Behind an opening 128 mm wide and 135 mm high in a cabinet's rear panel are battery terminals at 240 V DC, whose stud tips end 25 mm inside the panel. This part closes the opening and comes off with a screwdriver when cables are connected. The panel has four M4 threads, 64 mm each side of the opening's centre line, 8 mm above and 8 mm below it. A cable entry plate begins 27 mm below the opening and vent slots 22 mm above. At each side two screw heads, 9.4 mm across, stand on the panel 85 mm from the centre line. No finger may get in, and the part must be earthed through its fastenings. It carries no load but an occasional knock. Indoor use, 600 a year.

With nothing to carry, a flat plate is enough. I take 1.5 mm galvanised steel: it is conductive for earthing through the screws and stiff enough to keep a knock well away from studs 25 mm behind it.

The plate is 158 x 165 mm, so it laps the opening by 15 mm all round. That covers the screw positions with 7 mm of edge beyond each hole's centre, and stays 12 mm clear of the entry plate, 7 mm clear of the vents and 1.3 mm clear of the screw heads at the sides, so the lap can't grow there.

Four 4.5 mm holes give the M4 screws some play. The corners have 4 mm radii, since hands work round them. Laser cutting gives the whole shape, and tumbling takes off the burr. The zinc on the sheet is all the finish it needs indoors.

The part in CadQuery (millimetres):

```python
"""Terminal cover. Plain lid over the field terminals; it comes off without touching a cable.

x is measured from the opening's centre line, y from the front of the cabinet's door, z from the floor; the outer face looks to +Y.
"""

import cadquery as cq

FRAME_T = 1.5
CLEAR = {4: 4.5, 5: 5.5, 6: 6.6, 12: 13.5}  # ISO 273 medium
REAR_Y = 878
HATCH_W, HATCH_ZS = 128, (190, 325)
HATCH_LAP, HATCH_R, HATCH_SCREW_OUT = 15, 4, 8  # the cover's lap and corner radius; its screws' distance above and below the opening


def hatch_cover(zs):
    height, middle = zs[1] - zs[0], (zs[0] + zs[1]) / 2
    return (
        cq.Workplane("XZ", origin=(0, REAR_Y, middle))
        .rect(HATCH_W + 2 * HATCH_LAP, height + 2 * HATCH_LAP)
        .extrude(-FRAME_T)
        .edges("|Y")
        .fillet(HATCH_R)
        .faces(">Y")
        .workplane(centerOption="CenterOfMass")
        .rarray(HATCH_W, height + 2 * HATCH_SCREW_OUT, 2, 2)
        .hole(CLEAR[4])
    )


cover = hatch_cover(HATCH_ZS)

result = cover
```
